The bonnet of a gas regulator is held on its 316L body by this nut, which pinches a metal diaphragm's rim gas-tight with 22 kN at 225 N·m and also carries up to 4 kN from gas pressure. From the shoulder on the body, an M64×1.5 male thread runs from 3 to 15.5 mm; the bonnet's flange is 61.5 mm across with its upper face at 22.5 mm, and a 53.5 mm step rises from it to 29.5 mm, where a front panel may rest. The thread is outside the gas, the air is that of a dry gas box, and 1,000 nuts are made a year.

Turned from 303 bar: its sulphur makes it cut freely and gall less on the 316L body than 316L would. The thread and the inner shoulder must be greased, which is allowed outside the gas: 225 N·m gives 22 kN at a friction of about 0.15, but only some 11 kN at the 0.3 of dry stainless steel.

The nut starts 0.5 mm above the body's shoulder, so all its pull goes into the bonnet. The thread is 18 mm long and covers the whole male thread. A relief of 64.3 mm above it lets the tool run out before the inner shoulder.

That shoulder sits on the flange under a lip 5 mm thick. With 26 kN, the shear where the lip joins the wall is 26,000 / (π × 64.3 × 5) = 26 MPa. Bending there is greater: the flange bears on a mean diameter of 57.8 mm, 3.25 mm in from the wall, which gives 6 × 26,000 × 3.25 / (π × 64.3 × 5²) = 100 MPa, about half of the 200 MPa or so at which annealed 303 yields. The lip's 54.1 mm bore clears the step by 0.3 mm all round.

At 27 mm high the nut ends 2 mm below the panel's seat. The outside is 74 mm, with two flats 70 mm across on the upper 12.5 mm for the torque spanner.

The part in build123d (millimetres):

```python
"""Clamp nut. Its lower end is at z = 0, which is 0.5 above the body's shoulder.

BODY_THREAD, CLAMP_NUT_Z and BONNET_Z give heights from the body's base, 30.5 below that shoulder.
"""

from collections import namedtuple
from build123d import *

Thread = namedtuple("Thread", "d pitch lo hi relief", defaults=[None])
BODY_THREAD = Thread(64, 1.5, 33.5, 46, 61.6)
CLAMP_NUT_Z, CLAMP_NUT_D, CLAMP_NUT_H, CLAMP_NUT_FLATS, CLAMP_NUT_FLAT_Z = 31, 74, 27, 70, 14.5
CLAMP_NUT_THREAD = BODY_THREAD._replace(lo=0, hi=18, relief=64.3)
BONNET_Z = 48
FLANGE_T = 5
STEP_D = 53.5
CLAMP_NUT_SEAT = BONNET_Z + FLANGE_T - CLAMP_NUT_Z


def half_section(*corners):
    """Sketch to revolve, through (diameter, z). A third number rounds that corner, or chamfers it if negative."""
    with BuildSketch(Plane.XZ) as sketch:
        Polygon(*[(d / 2, z) for d, z, *_ in corners], align=None)
        for d, z, size in (c for c in corners if len(c) == 3):
            corner = sketch.vertices().sort_by_distance((d / 2, z))[0]
            (fillet if size > 0 else chamfer)(corner, abs(size))
    return sketch.sketch.face()


def flats(across, z, height, count=2, turn=0):
    """What a cutter takes off to leave spanner flats."""
    with BuildPart() as cut:
        with Locations((0, 0, z)), PolarLocations(across / 2, count, turn):
            Box(10, across, height, align=(Align.MIN, Align.CENTER, Align.MIN))
    return cut.part


d = CLAMP_NUT_D
height = CLAMP_NUT_H
thread = CLAMP_NUT_THREAD
seat = CLAMP_NUT_SEAT
bore = STEP_D + 0.6
crown = [(CLAMP_NUT_D, CLAMP_NUT_H, -1.5)]
across = CLAMP_NUT_FLATS
flat_z = CLAMP_NUT_FLAT_Z

with BuildPart() as nut:
    revolve(half_section(
        (thread.d, 0), (d, 0, -0.6), *crown, (bore, height, -0.3), (bore, seat, -0.3),
        (thread.relief, seat), (thread.relief, thread.hi), (thread.d, thread.hi)))
    add(flats(across, flat_z, height), mode=Mode.SUBTRACT)

result = nut.part
```
